A servo motor needs the middle length of its case, 1,500 a year, to hold the stator and pass 200 W to still air and to the front bell, in a place that is hosed down and within a 135 mm square. Measured from its front face, the two bells meet it at 0 and 174 mm with spigots of 108.16 and 107.16 mm, each 6 mm long with an O-ring; the steel stator, 108.1 mm across, lies from 27 to 147 mm, puts up to 15 Nm on the case, warms with it by up to 95 K, and has a notch 4.1 mm wide at 315 degrees whose floor is at radius 52 mm. Four M5 screws run from bell to bell at x −25, y 53.5 mm and at each quarter turn from there, and a 4 mm dowel stands 5 mm out of each bell at x 25, y 53.5 mm.

The section is the same from end to end, so I extrude it in 6063-T6. The die gives seven cooling grooves on each side, the 6 mm screw ports and scalloped corners, where no metal is needed. The square is 121 mm.

One holding bores everything that must be concentric: 108.2 mm for the front spigot, 108.0 for the stator, 107.2 for the rear spigot. The sizes fall toward the rear, so one bar does all three from the front, and the last step leaves a 0.4 mm shoulder at 147 mm for the stack.

The stator's 0.1 mm interference vanishes after about 80 K, since aluminium outgrows steel. Two holes of 3.98 mm through the wall take pressed pins that run in the notch and carry the torque. The pins go in on sealant and are painted over, to keep the hose's water out.

The wall is 4 mm under the grooves and just under 2 mm between a screw port and the front register. Dowel holes are 4.3 mm, because the spigots do the centring. Paint protects the outside.

CAD program (FreeCAD, mm):

```python
"""Housing."""

import math
import FreeCAD as App
import Part
from FreeCAD import Vector

FRAME = 121
HALF = FRAME / 2
LAND = 33  # half of the flat between two scallops
SCALLOP_R = 28.5
SCALLOP_AT = (HALF + LAND) / math.sqrt(2) + math.sqrt(SCALLOP_R ** 2 - (HALF - LAND) ** 2 / 2)  # its centre, on the diagonal
CORE_D = 116  # the round under the fins
GROOVES, GROOVE_PITCH, GROOVE_W, GROOVE_DRAFT = 7, 6, 3, 4
GROOVE_REACH = 7  # past the round under the outermost groove
LAND_R = 0.8  # the die's radii of 0.4 on the fins are left off
FRONT_L = 56  # the front bell's length; stations count from its mounting face, this far ahead of the housing's front face
HOUSING_L = 174
LEAD_IN = 0.5
TIE = (-25, 53.5)  # one of four, set like a pinwheel
TIE_PORT = 6
DOWEL = (25, 53.5)
DOWEL_HOLE = 4.3
DOWEL_ROOM = 7
REGISTER_D = 108.2
REGISTER_L = 7
REAR_REGISTER_D = 107.2  # smaller than the stator's seat, so that one bar bores both registers and the seat
STATOR_D = 108
STACK_L, STACK_AT = 120, 83
HOUSING_BORE = 105.5  # as extruded; none of it is left
PIN_D = 4
PIN_L = 6
PIN_PRESS = 0.02
PIN_ANGLE = 315
PIN_TIP = 52.2
PIN_STATIONS = (STACK_AT + 20, STACK_AT + STACK_L - 20)

ORIGIN = Vector(0, 0, 0)
X_AXIS = Vector(1, 0, 0)
Z_AXIS = Vector(0, 0, 1)


def tan(degrees):
    return math.tan(math.radians(degrees))


def polar(r, degrees):
    return r * math.cos(math.radians(degrees)), r * math.sin(math.radians(degrees))


def turned(point, degrees):
    return polar(math.hypot(*point), math.degrees(math.atan2(point[1], point[0])) + degrees)


TIES = [turned(TIE, 90 * k) for k in range(4)]


def revolved(points):
    """A half section of (radius, z) points, revolved about Z."""
    corners = [Vector(r, 0, z) for r, z in points]
    return Part.Face(Part.makePolygon(corners + corners[:1])).revolve(ORIGIN, Z_AXIS, 360)


def blind_hole(d, depth, tip=140):
    """A drilled hole from z = 0 downward, ending in the drill's point."""
    return revolved([(0, 0), (0, -depth - d / 2 / tan(tip / 2)), (d / 2, -depth), (d / 2, 0)])


def disc(d, x=0, y=0):
    return Part.Face(Part.Wire(Part.makeCircle(d / 2, Vector(x, y, 0))))


def scalloped_square():
    """The outline, with the corners between flats and scallops rounded."""
    scallop = Vector(*polar(SCALLOP_AT, 45), 0)
    x = HALF - LAND_R
    centre = Vector(x, scallop.y - math.sqrt((SCALLOP_R + LAND_R) ** 2 - (scallop.x - x) ** 2), 0)
    to_scallop = (scallop - centre).normalize()
    bisector = (X_AXIS + to_scallop).normalize()

    start = Vector(HALF, centre.y, 0)
    middle = centre + bisector * LAND_R
    end = centre + to_scallop * LAND_R

    def across(p):
        """The point mirrored in the diagonal."""
        return Vector(p.y, p.x, 0)

    quarter = [
        Part.LineSegment(Vector(HALF, -centre.y, 0), start).toShape(),
        Part.Arc(start, middle, end).toShape(),
        Part.Arc(end, Vector(*polar(SCALLOP_AT - SCALLOP_R, 45), 0), across(end)).toShape(),
        Part.Arc(across(end), across(middle), across(start)).toShape(),
    ]
    return Part.Face(Part.Wire([edge.rotated(ORIGIN, Z_AXIS, 90 * k) for k in range(4) for edge in quarter]))


def housing_grooves():
    """The grooves between the fins, down to the round under them."""
    outer = GROOVE_W / 2
    inner = outer - GROOVE_REACH * tan(GROOVE_DRAFT)
    grooves = []
    for i in range(GROOVES):
        y = (i - (GROOVES - 1) / 2) * GROOVE_PITCH
        corners = [
            Vector(HALF - GROOVE_REACH, y - inner, 0),
            Vector(HALF, y - outer, 0),
            Vector(HALF, y + outer, 0),
            Vector(HALF - GROOVE_REACH, y + inner, 0),
        ]
        groove = Part.Face(Part.makePolygon(corners + corners[:1]))
        grooves += [groove.rotated(ORIGIN, Z_AXIS, 90 * k) for k in range(4)]
    core = disc(CORE_D).rotated(ORIGIN, Z_AXIS, 45)  # its seam lies clear of the grooves
    return Part.makeCompound(grooves).cut(core)


def housing_profile():
    """The extruded section, with the stator's bore and the four ports of the tie screws."""
    profile = scalloped_square().cut(housing_grooves())
    return profile.cut([disc(HOUSING_BORE)] + [disc(TIE_PORT, *p) for p in TIES])


def housing_bore_lines():
    """Both registers and the stator's seat with its shoulder, from the front; the lead-in at the rear."""
    front, rear, shoulder = REGISTER_D / 2, REAR_REGISTER_D / 2, STACK_AT + STACK_L - FRONT_L
    return ([(front + LEAD_IN, 0), (front, 2 * LEAD_IN), (front, REGISTER_L), (STATOR_D / 2, REGISTER_L + LEAD_IN), (STATOR_D / 2, shoulder), (rear, shoulder)],
            [(rear + LEAD_IN, HOUSING_L), (rear, HOUSING_L - 2 * LEAD_IN)])


from_front, from_rear = housing_bore_lines()
housing = housing_profile().extrude(Vector(0, 0, HOUSING_L))
housing = housing.cut(revolved([(0, 0), *from_front, *from_rear[::-1], (0, HOUSING_L)]))

dowel_hole = blind_hole(DOWEL_HOLE, DOWEL_ROOM)
holes = [
    dowel_hole.rotated(ORIGIN, X_AXIS, 180).translated(Vector(*DOWEL, 0)),
    dowel_hole.translated(Vector(*DOWEL, HOUSING_L)),
]
for station in PIN_STATIONS:
    holes.append(Part.makeCylinder((PIN_D - PIN_PRESS) / 2, 2 * PIN_L,
                                   Vector(*polar(PIN_TIP, PIN_ANGLE), station - FRONT_L),
                                   Vector(*polar(1, PIN_ANGLE), 0)))
housing = housing.cut(holes)

result = housing
Part.show(result)
```
